Closes the inner end of a brush roller on a pool robot and is the bearing there. Distances are from the tube's end face, positive into the tube.

- Tube: bore 44.8 mm at the end, narrowing 0.55° a side; wall 2.2 mm; two opposite slits, 10 mm wide, open at the end. The first 13 mm inside is free.
- Fixed ASA stub: Ø14.05 mm at its shoulder, which lies at −2.8 mm, tapering to Ø13.8 mm at its tip, at +11.5 mm.
- A soft mat lies on the tube, out to 29 mm radius, and must not creep off this end.
- The hub turns with the tube at 92 rpm under water, with grit about. The floor presses on the brush with about 4 N.
- Once assembled, the shoulder and the roller's other bearing keep the hub in.
- Yearly need: 60,000.

The load is tiny, so wear and fit decide. Acetal runs well on ASA with water as the only lubricant, and it moulds accurately.

The hub is two sleeves on one flange. The outer sleeve enters the tube by 12 mm, inside the 13 mm allowed, and is about 0.03 mm larger in radius than the bore. The slit tube springs onto it. Two keys 9.6 mm wide fill the slits, so the hub turns with the tube without glue or screws.

The inner sleeve runs on the stub with about 0.35 mm of play on diameter, enough to let fine grit wash through. The space between the sleeves is left open, which keeps both walls between 2 and 3 mm.

The flange is 57 mm across and 2.5 mm thick. It stops the mat's end and leaves 0.3 mm to the shoulder.

CAD program (CadQuery, mm):

```python
"""Roller hub. The tube's end face lies at z = 5.5, and +z points into the tube."""

import math
import cadquery as cq

DRAFT = 0.7
MAT_R = 28.5
SLIT_WIDTH = 10
SLIT_TURN = 1.5
ROLLER_FROM = 5.5
ROLLER_R = 25.5


def slope(degrees):
    return math.tan(math.radians(degrees))


foot, top, r = ROLLER_FROM - 2.5, ROLLER_FROM + 12, ROLLER_R - 3.1
hub = (
    cq.Workplane("XZ")
    .polyline([
        (7.7, foot), (MAT_R, foot), (MAT_R, ROLLER_FROM), (r + 0.03, ROLLER_FROM),
        (r - 0.08, top - 0.6), (r - 0.6, top), (r - 2.2, top), (r - 2.4, ROLLER_FROM),
        (9.9, ROLLER_FROM), (9.7, top), (7.05, top), (7.2, foot + 0.5),
    ])
    .close()
    .revolve(360, (0, 0, 0), (0, 1, 0))
)

length, width = 3, SLIT_WIDTH - 0.4
narrowing = 2 * (top - ROLLER_FROM) * slope(DRAFT)
key = (
    cq.Workplane("XY", origin=(r + 0.5, 0, ROLLER_FROM))
    .rect(length, width)
    .workplane(offset=top - ROLLER_FROM)
    .rect(length - narrowing, width - narrowing)
    .loft(ruled=True)
)
for angle in (SLIT_TURN, SLIT_TURN + 180):
    hub = hub.union(key.rotate((0, 0, 0), (0, 0, 1), angle))

result = hub
```
